- Spreads a steering servo's forces into a thin ABS deck, from below.
- Datum: the servo's axis; x along the servo, in mm.
- Deck: 2.7 thick, with a 24.4 hole at the axis and 9.5 holes at x = -54 and 21. Its underside is flat only from 16 on one side of the x axis to 18 on the other.
- Below: a metal servo housing, 83 × 30, from x = -58 to 25, with a 24 mm neck that passes up through the deck. Round the neck a rubber gasket, 34 × 30 and 1.5 thick, lies in a recess 1.2 deep and keeps out the water that comes down past the neck.
- M4 screws at x = -54 and 21 pull the housing up. Metal sleeves, 9 across, bring their force down through the deck's holes.
- 4 mm dowels stand 2.3 out of the housing at (-54, -9) and (21, 9).
- Torque 30 N m at stall, both ways. Damp.
- 120 a year.

ABS creeps under a screw and would wear oval round a dowel. So metal takes both, and the deck sees only a wide glue joint.

A flat plate is enough. It is laser-cut from 5052-H32, its dowel holes are finished by drill in a jig, and it is bonded under the deck.

- **Outline:** 112 × 32 with 12 mm corners. The width uses what is flat; the length reaches 14.5 past the housing at each end. About 28 cm² of glue carry the stall torque at roughly 0.5 MPa in shear at the plate's ends.
- **Thickness:** 2.5, so the dowels end 0.2 below the deck and can't lift it.
- **Screw holes:** 4.5, smaller than the 9 mm sleeves, which land on the plate. Each screw then clamps sleeve, plate and housing, metal on metal.
- **Dowel holes:** 4.1 for 4 mm pins, so the housing comes off for service.
- **Neck hole:** 24.4, as in the deck. The plate's underside round it is the gasket's seat, and the other holes lie clear of that.

CAD program (build123d, mm):

```python
"""Servo backing."""

from build123d import *

SIDES = (-1, 1)  # signs for the housing's two ends
M4_CLEAR = 4.5
SERVO_CASE = (66, 30)
SERVO_AXIS = 16.5
SERVO_HOLES = (75, 17.8)
SERVO_MID = SERVO_AXIS - SERVO_CASE[0] / 2
SERVO_BACKING = (112, 32, 2.5)
BOSS_D = 24
HOUSING_SCREWS = [SERVO_MID + s * SERVO_HOLES[0] / 2 for s in SIDES]
BACKING_PIN_HOLE = 4.1
HOUSING_PINS = [(x, s * 9) for x, s in zip(HOUSING_SCREWS, SIDES)]

with BuildPart() as plate:
    with BuildSketch():
        with Locations((SERVO_MID, 0)):
            RectangleRounded(*SERVO_BACKING[:2], 12)
        Circle(BOSS_D / 2 + 0.2, mode=Mode.SUBTRACT)
        with Locations([(x, 0) for x in HOUSING_SCREWS]):
            Circle(M4_CLEAR / 2, mode=Mode.SUBTRACT)
        with Locations(HOUSING_PINS):
            Circle(BACKING_PIN_HOLE / 2, mode=Mode.SUBTRACT)
    extrude(amount=SERVO_BACKING[2])

result = plate.part
```
